Four uprights hang the equipment bay of a field robot from its main beam, two at each end. Please design the upright.

Heights are from the ground. Its top meets the underside of a flat plate at 1,661.5 mm. A bay rail joins it with its centre at 1,217.7 mm, and a cross tube ties each pair at the lower end. The cross tube passes over the flat bottom plate of the steering column, whose top is at 1,092.1 mm. The pair stands 268 mm apart between centres, and there is room for a section 40 mm square. A steered motor hood sweeps underneath, up to 1,060 mm; leave it at least 20 mm.

The bay weighs up to 200 kg and can swing with 0.3 g sideways, shared by the four. Wet fields, painted steel. Yearly need: 80.

Sideways swing sets the section. One post takes 200 × 9.81 × 0.3/4 = 147 N at the rail, 444 mm below its root, which is 65 N m.

I use square S235 tube, 31.75 mm with a 3 mm wall. Its section modulus is about 2,800 mm³, so the stress is about 23 MPa, and the wall is thick enough to weld rails and brackets to without burning through. Square tube gives the rail and the cross tube flat faces, so they need only straight cuts. Round tube would need a shaped end at every joint.

The post is sawn square at both ends, 567.4 mm long. Its lower end then stands at 1,094 mm, 34 mm above the sweeping hood. The cross tube, flush with that end, clears the steering column's plate by 2 mm, so the post must not be made longer. It has no holes; everything that joins it is welded.

The part in FreeCAD (millimetres):

```python
"""Portal post, upright along z; z = 0 is its lower end, 1,094.1 mm above the ground."""

import FreeCAD as App
import Part
from FreeCAD import Vector

PACKER = 1.21
P10 = 9.53
P13 = 12.7
T32 = 31.75
POST_TUBE = {"w": T32, "h": T32, "wall": 3, "r": 4}
BEAM_Z = 1671
FORK_Z = 1012
FACING, CROWN_TOP = 1.5, FORK_Z + P13  # FACING: depth of the recess in the plate above the steering bearing
GEAR_Z = CROWN_TOP + PACKER
GEAR_FLOOR = 14
RING_H = 41
RING_Z = GEAR_Z + GEAR_FLOOR
SEAT_Z = RING_Z + RING_H - FACING
DECK_Z = SEAT_Z + P13
FOOT_Z = BEAM_Z - P10
PORTAL_Z = DECK_Z + 2


def rounded_bar(w, h, r, length):
    """Bar along z from z = 0, centred on the axis, with its long edges rounded."""
    bar = Part.makeBox(w, h, length, Vector(-w / 2, -h / 2, 0))
    return bar.makeFillet(r, [e for e in bar.Edges if abs(e.BoundBox.ZLength - length) < 0.01])


section = POST_TUBE
length = FOOT_Z - PORTAL_Z

outside = rounded_bar(section["w"], section["h"], section["r"], length)
inside = rounded_bar(section["w"] - 2 * section["wall"], section["h"] - 2 * section["wall"], section["r"] - section["wall"], length)

result = outside.cut(inside)
Part.show(result)
```
